- Joins the last gear of a robot's shoulder to the link that carries the arm, and lets both swing.
- Datum: inner face of the first bearing. Bearings: 3 × 7 × 2 mm, inner rings 4.3 mm across, inner faces at 0 and 9 mm.
- Gear: from 1.4 to 5.7 mm. Its first 1.4 mm is a round recess of 4.2 mm that has to be centred; the rest is a 4.03 mm hole with two flats 3.23 mm apart.
- Link: 5.85 to 8.35 mm, with the same flatted hole.
- It is pushed through link and gear from the gear's side, and bonded to both.
- Load: 0.98 N m from gear to link, 1.3 peak; the gear's helical teeth add 193 N across the axle and, 5.5 mm off its centre line, 48 N along it, either way. A side pull at the arm's tip tilts the link with 0.77 N m.
- Fluids can get in. 100 a year.

Torque enters at the gear and leaves at the link beside it, so one pair of flats from 2.8 to 9 mm keys both. Counted as a 3.2 mm round bar, that part sees 980 / (π × 3.2³ / 16) = 152 MPa in torsion. The 193 N bends it by 193 × 4.55 × 6.45 / 11 = 515 N mm and the 48 N by up to 48 × 5.5 × 6.45 / 11 = 155 N mm, together at most 670 N mm, some 210 MPa; the tilting link bends it by 770 × 8.1 / 11 = 570 N mm, some 180 MPa. Hardened 420 stainless has ample reserve and resists the fluids.

Flats need play, so they cannot centre the gear. A round land of 4.18 mm, from 0 to 2.8 mm, fills the gear's recess with 0.02 mm of play, and its end is the gear's stop against thrust one way; the bond holds the gear the other way. The land also stays inside the bearing's 4.3 mm ring, so it rubs on nothing that stands still.

The journals are 2.98 mm, to slip into the bearings and be bonded. Both journals and the land are turned in one chucking, so they run true. They and the flats are ground after hardening.

The part in build123d (millimetres):

```python
"""Axle. Its ground land centres the helical wheel; its ground flats key wheel and link."""

import math
from collections import namedtuple
from build123d import *

BREAK = 0.15
PRESS, SLIP = 0.01, 0.02  # a bearing is pressed into its seat, and its journal slips in and is bonded
Bearing = namedtuple("Bearing", "code bore od width ring lip seat journal")  # ring: outside of the inner ring; lip: hole behind the outer ring
BEARINGS = B1, B3, B3_HEAVY, B3_WIDE, B4, B5, B7, B8 = [Bearing(*size, size[2] - PRESS, size[1] - SLIP) for size in (
    ("681", 1, 3, 1, 1.7, 2.3), ("MR63", 3, 6, 2, 4.1, 4.8), ("618/3", 3, 7, 2, 4.3, 5.6), ("693", 3, 8, 3, 4.8, 6.4), ("MR74", 4, 7, 2, 5.2, 5.8),
    ("MR85", 5, 8, 2, 6.2, 6.8), ("MR117", 7, 11, 2.5, 8.6, 9.4), ("MR128", 8, 12, 2.5, 10, 10.8))]
BACKLASH, CLOSE_BACKLASH = 0.08, 0.05  # of the module, on each gear; the close one for this gear, whose play no sensor sees
Gear = namedtuple("Gear", "module teeth shift width bore flat hub helix thinned topped recess", defaults=(0, 0, None, 0, BACKLASH, 0, None))
AXLE_D = 4
AXLE_FLAT = 1.6
HELICAL_WHEEL = Gear(0.3, 35, 0.1, 4.3, AXLE_D, AXLE_FLAT, helix=-15, thinned=CLOSE_BACKLASH, recess=(4.2, 1.4))  # a land of the axle centres it in the recess
AXLE_L, AXLE_FROM, WHEEL_Y = 9, -4.4, -0.85  # between the bearings
AXLE_LAND_D, AXLE_LAND = HELICAL_WHEEL.recess[0] - SLIP, WHEEL_Y - HELICAL_WHEEL.width / 2 + HELICAL_WHEEL.recess[1] - AXLE_FROM


def steps(start, *lengths, chamfer=BREAK, inside=False):
    """The (radius, z) outline through (diameter, end) steps, its sharp edges chamfered. A diameter of 0 is solid."""
    points, sign = [], -1 if inside else 1
    for k, (d, end) in enumerate(lengths):
        r = d / 2
        before = sign * (r - lengths[k - 1][0] / 2) if k else 9
        after = sign * (r - lengths[k + 1][0] / 2) if k + 1 < len(lengths) else 9
        a, b = (min(chamfer, rise - 0.2, (end - start) / 3) if d and rise > 0.29 else 0 for rise in (before, after))
        points += [(r - sign * a, start), (r, start + a)] if a else [(r, start)]
        points += [(r, end - b), (r - sign * b, end)] if b else [(r, end)]
        start = end
    return points


Round = namedtuple("Round", "outside inside", defaults=(None,))


def plain_round(start, *lengths, bore=(), chamfer=BREAK):
    return Round(steps(start, *lengths, chamfer=chamfer), steps(start, *bore, chamfer=chamfer, inside=True) if bore else None)


def turned(shape, on=Plane.XY, mode=Mode.ADD):
    """Revolves an outline about the Z of a plane."""
    inside = shape.inside or [(0, shape.outside[0][1]), (0, shape.outside[-1][1])]
    corners = [*shape.outside, *inside[::-1]]
    corners = [p for p, q in zip(corners, corners[1:] + corners[:1]) if math.dist(p, q) > 1e-6]
    revolve(Face(Wire.make_polygon([on.from_local_coords((r, 0, z)) for r, z in corners])), Axis(on.origin, on.z_dir), mode=mode)


def slab(x, y, z, mode=Mode.SUBTRACT):
    """A block between two values on each axis."""
    (x0, x1), (y0, y1), (z0, z1) = sorted(x), sorted(y), sorted(z)
    with Locations(((x0 + x1) / 2, (y0 + y1) / 2, (z0 + z1) / 2)):
        Box(x1 - x0, y1 - y0, z1 - z0, mode=mode)


def flat(depth, z0, z1, side=1):
    """A milled flat toward +X on a shaft along Z."""
    slab((side * depth, side * 10), (-10, 10), (z0, z1))


AXLE = plain_round(-B3.width, (B3.journal, 0), (AXLE_LAND_D, AXLE_LAND), (AXLE_D, AXLE_L), (B3.journal, AXLE_L + B3.width))

with BuildPart() as axle:
    turned(AXLE)
    for side in (-1, 1):
        flat(AXLE_FLAT, AXLE_LAND, AXLE_L, side)

result = axle.part
```
